The crew reaches the battery and circuit boards of a cargo glider through an opening in its sloping rear deck. I need the cover, 100 a year.

The opening is 271 mm along the body and 321 mm across, with corners of 20.5 mm radius. The deck is 6 mm thick. Under it a wooden frame, 12 mm thick, is glued on; it stands 16.5 mm into the opening on all sides and can be drilled to suit your cover.

The cover should lie flush with the deck, since air flows over it at up to 69 m/s. Count on a suction of 2.9 kPa. It comes off a few times on the ground, with a common screwdriver, and has to keep out most of the rain.

Flush with a 6 mm deck means a 6 mm cover, routed from the same kind of plywood and painted with it. At 270 x 320 mm, with corners of 20 mm, it has 0.5 mm of gap all round. It lifts out easily and still lies 16 mm deep on the frame, which keeps most of the rain out without a seal.

Suction pulls with 2.9 kPa x 0.086 m² = 250 N. Six screws share that, at some 42 N each, which small tapping screws in 12 mm of wood can hold. Their 3.2 mm holes stand in two rows of three, 254 mm apart, over the middle of the frame's ledge. Within a row they are 130 mm apart.

Plain holes under pan heads need no countersink, and the thin plywood keeps its full thickness there. Hinges or quick catches would cost more and gain little for a few openings.

CAD program (OpenSCAD, mm):

```openscad
// Bay hatch.

$fn = 96;

ply = 6;  // sides, decks, lids, gussets, ribs
bay_hatch_l = 270;
bay_hatch_w = 320;
bay_hatch_ledge = 16;
bay_hatch_screws = [
    for (x = [-1, 1], y = [-1, 0, 1])
        [x * (bay_hatch_l - bay_hatch_ledge) / 2, y * (bay_hatch_w / 2 - 30)]
];

module bay_hatch() {
    linear_extrude(ply)
        difference() {
            offset(r = 20)
                square([bay_hatch_l - 2 * 20, bay_hatch_w - 2 * 20], center = true);
            for (p = bay_hatch_screws)
                translate(p)
                    circle(d = 3.2);
        }
}

bay_hatch();
```
